- A short lever on the shaft of an ankle drive in a running robot. It pushes and pulls a link to the heel.
- All distances are from the drive's axis and the face of its output flange.
- Flange: six 4.5 mm holes on a 26 mm circle, a 10 mm spigot 2.5 mm high and one 3 mm pin. The M4 threads are in the steel part under the flange and begin 5.7 mm behind its face. The pin stands 2.3 mm high on the same circle, midway between two holes, on the side of the ball.
- Link: its ball joint has a 6 mm bore and is 9 mm wide. The ball's near face must sit 9.5 mm from the flange face, 40 mm from the axis. The link's eye is 23 mm across and 6.6 mm thick, centred on the ball.
- A fixed plate lies 1 mm behind the flange face.
- Load: 58 N m peak, so 1,450 N at the ball when the link is square to the lever, and about twice that at the ends of the swing. It reverses at every step.
- Swing: 60 degrees each way. Mud and splashes.
- Four in each robot, 200 a year.

The link pulls beside the lever, not in its plane, so the load bends the ball's seat as well as the arm. The crank is milled from 42CrMo4, quenched and tempered, and nickel-plated.

A 38 mm hub, 6 mm thick, takes six countersunk M4 screws. The torque puts 58,000 / 13 / 6 = 744 N on each at the peak. The link's own force adds 1,450 / 6 = 242 N, not quite in line with it, so the worst screw must pass about 960 N, and about 1,190 N at the ends of the swing. That is too much for bare faces: even in class 10.9 a countersunk M4 clamps with about 5,000 N and holds 5,000 x 0.15 = 750 N by friction, and the pin has 0.1 mm of play, so the hub would slip to and fro and work its screws loose. So a diamond-coated friction shim, 0.1 mm thick, lies between flange and hub, and the screws are of class 10.9. At a friction of 0.4 each then holds 2,000 N. The boss is 0.1 mm lower for the shim, which keeps the ball in its place. The arm tapers from the hub to a rounded end.

At the ball a 13 mm boss rises 3.4 mm above the arm. With the shim it brings the ball to the required 9.5 mm and leaves 4.6 mm between arm and link. An M6 screw through the ball goes into a thread through the full depth of boss and arm. The ball's centre stands 7.9 mm above the arm, so the boss's root bends with 1,450 x 7.9 = 11,500 N mm. On its 206 mm³ round the thread that is 56 MPa before any notch effect, and about 112 if the full torque comes at the ends of the swing. Since the load reverses at each step, a 3 mm fillet eases the corner.

The arm decides the material. With the full torque at the ends of the swing, 1,450 x tan 60° = 2,510 N runs along it, 10.9 mm above its middle. On its section of 22 x 6 mm that is 2,510 x 10.9 / 132 = 207 MPa of bending and 19 of pull, reversed, and 7075 lasts at only about 160. The quenched and tempered 42CrMo4 lasts at about 450 MPa. It makes each crank about 50 g heavier than 7075 would.

CAD program (CadQuery, mm):

```python
"""Ankle crank, of 42CrMo4, quenched and tempered. Drawn in its drive's frame: the drive's axis is Z, the face of its output flange is z = 5, and the ball lies toward +Y."""

import cadquery as cq

CLEARANCE = {4: 4.5}
PLATE = 4  # thickness of the plate that carries it and clamps its output bearing
TUBE = (3, 8)  # cable tube: bore, outside
OUTPUT = (4, 26, 3)  # thread, circle, pin
FACE = PLATE + 1
SPIGOT_D = TUBE[1] + 2  # of the output flange in its link, and of the tube's bush in the cover
SHIN_HALF = 28
CRANK = 40
LINK_X = 43
BALL_JOINT = (6, 13, 9, 16)  # spherical plain bearing GEG6: bore, ball, width, outside
SHIM = 0.1  # diamond-coated friction shim between flange and hub
CRANK_THICK, CRANK_BOSS = 6, LINK_X - BALL_JOINT[2] / 2 - SHIN_HALF - 1 - SHIM
CRANK_BOSS_D, CRANK_BOSS_ROOT = 13, 3

bottom = FACE + SHIM  # it lies on the shim
top = bottom + CRANK_THICK
base = cq.Workplane("XY", origin=(0, 0, bottom))

arm = (
    base.polyline([(13, 0), (9.5, CRANK + 10), (-9.5, CRANK + 10), (-13, 0)])
    .close()
    .extrude(CRANK_THICK)
    .edges("|Z")
    .edges(">Y")
    .fillet(9.5)
)
crank = (
    base.circle(19)
    .extrude(CRANK_THICK)
    .union(arm)
    .edges("|Z")
    .filter(lambda e: 10 < e.Center().y < 19)
    .fillet(8)
)

boss = base.center(0, CRANK).circle(CRANK_BOSS_D / 2).extrude(CRANK_BOSS)
crank = (
    crank.union(boss)
    .edges(cq.selectors.NearestToPointSelector((0, CRANK, top)))
    .fillet(CRANK_BOSS_ROOT)
)

# the bore for the flange's spigot, the hole of the clocking pin and the screw holes
hub = cq.Workplane("XY", origin=(0, 0, top))
crank = crank.copyWorkplane(hub).hole(SPIGOT_D + 0.1)
crank = crank.copyWorkplane(hub).pushPoints([(0, OUTPUT[1] / 2)]).hole(OUTPUT[2] + 0.1)
crank = (
    crank.copyWorkplane(hub)
    .polarArray(OUTPUT[1] / 2, 0, 360, 6)
    .cskHole(CLEARANCE[OUTPUT[0]], 2.24 * OUTPUT[0], 90)  # class 10.9
)

# the tapped hole of the ball's pin
result = (
    crank.copyWorkplane(cq.Workplane("XY", origin=(0, 0, bottom + CRANK_BOSS)))
    .pushPoints([(0, CRANK)])
    .hole(BALL_JOINT[0])
)
```
